A tugger's electronics tower has a lift-off front door. On each side the door's edge meets the tower's side panel in an upright seam, and something behind the seam must join the two.

- Both sheets are 1.5 mm thick and flush.
- Measured in mm rearward from the drive axle, the seam lies at x -355. M4 screws from outside pass the door at x -364 and the side panel at x -346.
- Both rows have screws at 100, 280 and 474 above the deck.
- The door weighs about 1.5 kg with its fittings. Staff may pull a dead machine by its handle, 488 above the deck, with 200 N.
- The door comes off for every service, with access from outside only.

Two per machine, 80 a year; dry indoor air.

Thread in 1.5 mm sheet would soon strip, and loose nuts cannot be held from outside. A tapped strip behind the seam solves both: it stays on the side panel by one row of screws, and the door uses the other.

I make it 6 mm thick, so each M4 has one and a half diameters of thread. At 32 x 402 it leaves 7 mm beside each row and 14 beyond the end screws. Running past all three screws, it also keeps the two thin edges in line between screws. The handle sits just above the top pair of door screws, so these two take nearly all of the 200 N pull, about 100 N each. On 4 x 1.5 mm of sheet that is only 17 MPa, so strength does not decide the size.

In 6061 it weighs about 0.2 kg. It is a flat laser blank, tapped right through, so the same piece serves left and right. Anodising finishes it.

The model, in build123d:

```python
"""Door rail."""

import math
from build123d import *

RAIL_T = 6
DOOR_SCREW_X, SHELL_SCREW_X, SEAM_SCREW_Z = -364, -346, (100, 280, 474)
CUT = Mode.SUBTRACT
AXES = {"x": (1, 0, 0), "y": (0, 1, 0), "z": (0, 0, 1)}


def workplane(axis, at):
    return {"x": Plane.YZ.offset(at), "y": Plane.XZ.offset(-at), "z": Plane.XY.offset(at)}[axis]


def outline(points):
    """A sketch through the corners (u, v) or (u, v, radius)."""
    corners = [Vector(p[0], p[1]) for p in points]
    runs = []
    for k, (point, here) in enumerate(zip(points, corners)):
        radius = point[2] if len(point) > 2 else 0
        back, on = (corners[k - 1] - here).normalized(), (corners[(k + 1) % len(corners)] - here).normalized()
        half = math.radians(back.get_angle(on)) / 2
        if radius:
            reach = radius / math.tan(half)
            runs.append((here + back * reach, here + (back + on).normalized() * (radius / math.sin(half) - radius), here + on * reach))
        else:
            runs.append((here,))
    with BuildSketch() as sketch:
        with BuildLine():
            for run, following in zip(runs, runs[1:] + runs[:1]):
                if len(run) == 3:
                    ThreePointArc(*run)
                if (run[-1] - following[0]).length > 1e-6:
                    Line(run[-1], following[0])
        make_face()
    return sketch.sketch


def rect(u0, u1, v0, v1, r=0):
    return [(u0, v0, r), (u1, v0, r), (u1, v1, r), (u0, v1, r)]


def pad(axis, start, end, points, mode=Mode.ADD):
    extrude(workplane(axis, min(start, end)) * outline(points), amount=abs(end - start), dir=AXES[axis], mode=mode)


def bosses(axis, start, end, d, points=((0, 0),), mode=Mode.ADD):
    with BuildSketch() as sketch:
        with Locations(*[tuple(p) for p in points]):
            Circle(d / 2)
    extrude(workplane(axis, min(start, end)) * sketch.sketch, amount=abs(end - start), dir=AXES[axis], mode=mode)


def holes(axis, start, end, d, points=((0, 0),)):
    bosses(axis, start, end, d, points, CUT)


with BuildPart() as rail:
    pad("y", 0, RAIL_T, rect(DOOR_SCREW_X - 7, SHELL_SCREW_X + 7, SEAM_SCREW_Z[0] - 14, SEAM_SCREW_Z[-1] + 14, 3))
    holes("y", 0, RAIL_T, 4, [(x, z) for x in (DOOR_SCREW_X, SHELL_SCREW_X) for z in SEAM_SCREW_Z])

result = rail.part
```
